In a folded servo gear train, this gear must straddle a fixed tower that rises through its middle. Datum: underside of its wheel, on its axis, x away from the neighbours' shared axis; mm.

- Tower: Ø6 up to z 1.4, then Ø3.6 up to z 4.0. From there a fixed steel pin, Ø1.5, runs up to a boss at z 10.4.
- Input: nylon pinion, 10 teeth, module 0.3, 20°, shift +0.35, 9 away toward −x, z −0.55 to 2.15. Reduction 5:1.
- Output: glass-filled nylon wheel, 36 teeth, module 0.4, 20°, shift −0.45, on the same axis, z 6.9 to 9.9. Reduction 4:1.
- Between them, on that axis, turns a pinion Ø8.7, z 2.2 to 6.9.
- Stall: 42 mN m, 23 N at the output teeth.
- Up to 480 rpm, greased.
- 100,000 a year.

The tower sets the shape, a hat. The wheel of 50 teeth is the brim, and the crown carries the pinion of 9 above the tower.

The hat's side is squeezed from both directions. Outside, the neighbour's 8.7 mm pinion leaves 4.65 mm of radius, and the hat takes 4.3. Inside, a 6.6 mm hollow clears the tower by 0.3 mm. That leaves a 1 mm wall, enough for 42 mN m.

A hub reaches down inside the hollow to 0.1 mm above the tower's top. The bore, 1.53 mm on the 1.5 mm pin, thus bears over 5.9 mm and starts nearer the wheel, so the gear tilts less.

Both mates are nylon, so this gear is moulded in acetal. The pinion has a shift of +0.45, which thickens its roots and leaves 0.7 mm round the bore. The corners at brim and crown are filleted.

The model, in CadQuery:

```python
"""Second gear. Shaped like a hat, to sit over the deck's tower; its hub reaches down inside, to bear near the wheel."""

from math import acos, cos, degrees, pi, radians, sin, tan
import cadquery as cq

DRAFT = 0.5
ROOT_R = 0.4
Z_COVER_BOSS = 35.5
PIN_BOSS_D = 3.6
LEAD_IN = 0.3
Z_TOWER = 29.1
# Toothing: module, teeth, shift, addendum, thinning, pressure angle
WHEEL_2 = (0.3, 50, -0.45, 1, 0.06, 20)
PINION_2 = (0.4, 9, 0.45, 0.9, 0.03, 20)
END_PLAY, WEB_T = 0.1, 1.2  # a gear floats about one END_PLAY each way, which leaves 0.3 between two wheels
GEAR_BORE = 1.53
Z_GEAR_2, FACE_2, HAT_D, HAT_BORE, Z_CROWN = 25.1, 1.7, 8.6, 6.6, 31.5


def polar(radius, angle):
    return radius * cos(radians(angle)), radius * sin(radians(angle))


def lean(height):
    """How far a drafted wall moves over that height."""
    return height * tan(radians(DRAFT))


def cone(z, bottom_radius, top_radius, height):
    return cq.Workplane(obj=cq.Solid.makeCone(bottom_radius, top_radius, height, cq.Vector(0, 0, z)))


def circles(body, z, *diameters):
    """The round edges of those diameters at that height."""
    return [e for e in body.edges("%CIRCLE").vals()
            if abs(e.Center().z - z) < 0.01 and any(abs(2 * e.radius() - d) < 0.3 for d in diameters)]


def tip_radius(toothing):
    module, teeth, shift, addendum, _, _ = toothing
    return module * (teeth / 2 + shift + addendum)


def toothed(z, toothing, tooth_at=None, gap_at=None):
    """Involute teeth with round roots; a tooth or a gap points to the mating gear."""
    module, teeth, shift, _, thinning, pressure_angle = toothing
    alpha, pitch = radians(pressure_angle), 360 / teeth
    base, root, tip = module * teeth / 2 * cos(alpha), module * (teeth / 2 + shift - 1.25), tip_radius(toothing)
    foot = max(base, root + 0.25 * module)
    radii = [foot + (tip - foot) * (k / 4) ** 1.5 for k in range(5)]
    at_base = (pi / 2 + 2 * shift * tan(alpha) - thinning) / teeth + tan(alpha) - alpha
    flank = [(r, degrees(at_base - tan(acos(base / r)) + acos(base / r))) for r in radii]
    first = gap_at + pitch / 2 if tooth_at is None else tooth_at
    outline = cq.Workplane("XY", origin=(0, 0, z)).moveTo(*polar(foot, first - flank[0][1]))
    for k in range(teeth):
        middle = first + k * pitch
        rising = [polar(r, middle - half) for r, half in flank]
        falling = [polar(r, middle + half) for r, half in reversed(flank)]
        outline = (
            outline.spline(rising[1:], includeCurrent=True)
            .threePointArc(polar(tip, middle), falling[0])
            .spline(falling[1:], includeCurrent=True)
            .threePointArc(polar(root, middle + pitch / 2), polar(foot, middle + pitch - flank[0][1]))
        )
    return outline.close()


seat, height = Z_TOWER + END_PLAY - Z_GEAR_2, Z_COVER_BOSS - END_PLAY - Z_GEAR_2
crown, hollow = Z_CROWN - Z_GEAR_2, Z_CROWN - WEB_T - Z_GEAR_2

hat = cone(FACE_2, HAT_D / 2, HAT_D / 2 - 2 * lean(crown - FACE_2), crown - FACE_2)
hat = hat.faces(">Z").edges().fillet(0.6)
gear = (
    toothed(0, WHEEL_2, gap_at=180).extrude(FACE_2)
    .union(hat)
    .union(toothed(crown, PINION_2, tooth_at=180).extrude(height - crown))
    .cut(cone(0, HAT_BORE / 2, HAT_BORE / 2 - 2 * lean(hollow), hollow))
    .union(cone(seat, PIN_BOSS_D / 2 - 0.1, PIN_BOSS_D / 2, hollow - seat))
)
gear = gear.newObject(
    circles(gear, FACE_2, HAT_D) + circles(gear, hollow, HAT_BORE, PIN_BOSS_D)
).fillet(ROOT_R)

# The bore is drilled upwards from the seat
from_below = cq.Workplane(cq.Plane(origin=(0, 0, seat), xDir=(1, 0, 0), normal=(0, 0, -1)))
result = (
    gear.copyWorkplane(from_below)
    .pushPoints([(0, 0)])
    .cskHole(GEAR_BORE, GEAR_BORE + 2 * LEAD_IN, 90, height)
)
```
